A fruit press is worked by a two-armed handle, pressed from 2.5 mm stainless sheet and open below. Design what ties it to the 16 mm stainless screw. Both neighbours can be welded.

Datum: the handle's inner top face, on the screw's axis, with depths measured down.
- The screw's end touches the datum face; it is plain for its last 18 mm.
- The handle's hollow is round here, 51 mm across, with a 5.5 mm radius in its top corner. Its rim ends at 12.5 mm, and nothing should show below that.

Two hands give 12 N m, a strong user 30 N m, in both directions. Winding back also lifts a plate of about 1.2 kg. Juice and washing water get in. 10,000 a year.

Thin sheet can't grip a 16 mm bar by itself, so the boss spreads the torque. Its flange, 36 mm across and 5 mm thick, lies flat against the handle and stays inside the hollow's corner radius, which begins at 20 mm from the axis. A weld round that edge carries 30 N m at only about 15 N per mm of length.

Below the flange a 24 mm barrel makes the boss 11 mm long in all, 1.5 mm short of the handle's rim, so it stays hidden. The through bore is 16.2 mm: the screw slides in until it meets the handle, and is welded at the lower mouth. There, at 8 mm radius, 30 N m makes 75 N per mm, about 75 MPa in a 1 mm throat; 304 yields in shear at about 120 MPa. That weld's legs are 1.4 mm, so it ends 12.4 mm down; legs over 1.5 mm would show below the rim.

It is turned from 304 bar to match both neighbours. The bore's mouth and the barrel's lower edge are chamfered 0.5 mm.

The part in OpenSCAD (millimetres):

```openscad
// Handle boss.

$fn = 96;

BOSS_D = 24;
BOSS_L = 11;
BOSS_BORE = 16.2;
BOSS_FLANGE_D = 36;
BOSS_FLANGE_T = 5;
CHAMFER = 0.5;

module boss() {
    rotate_extrude()
        polygon([
            // bore, countersunk at the bottom
            [BOSS_BORE / 2, 0],
            [BOSS_BORE / 2, -BOSS_L + CHAMFER],
            [BOSS_BORE / 2 + CHAMFER, -BOSS_L],
            // boss, chamfered at the bottom
            [BOSS_D / 2 - CHAMFER, -BOSS_L],
            [BOSS_D / 2, -BOSS_L + CHAMFER],
            [BOSS_D / 2, -BOSS_FLANGE_T],
            // flange
            [BOSS_FLANGE_D / 2, -BOSS_FLANGE_T],
            [BOSS_FLANGE_D / 2, 0]
        ]);
}

boss();
```
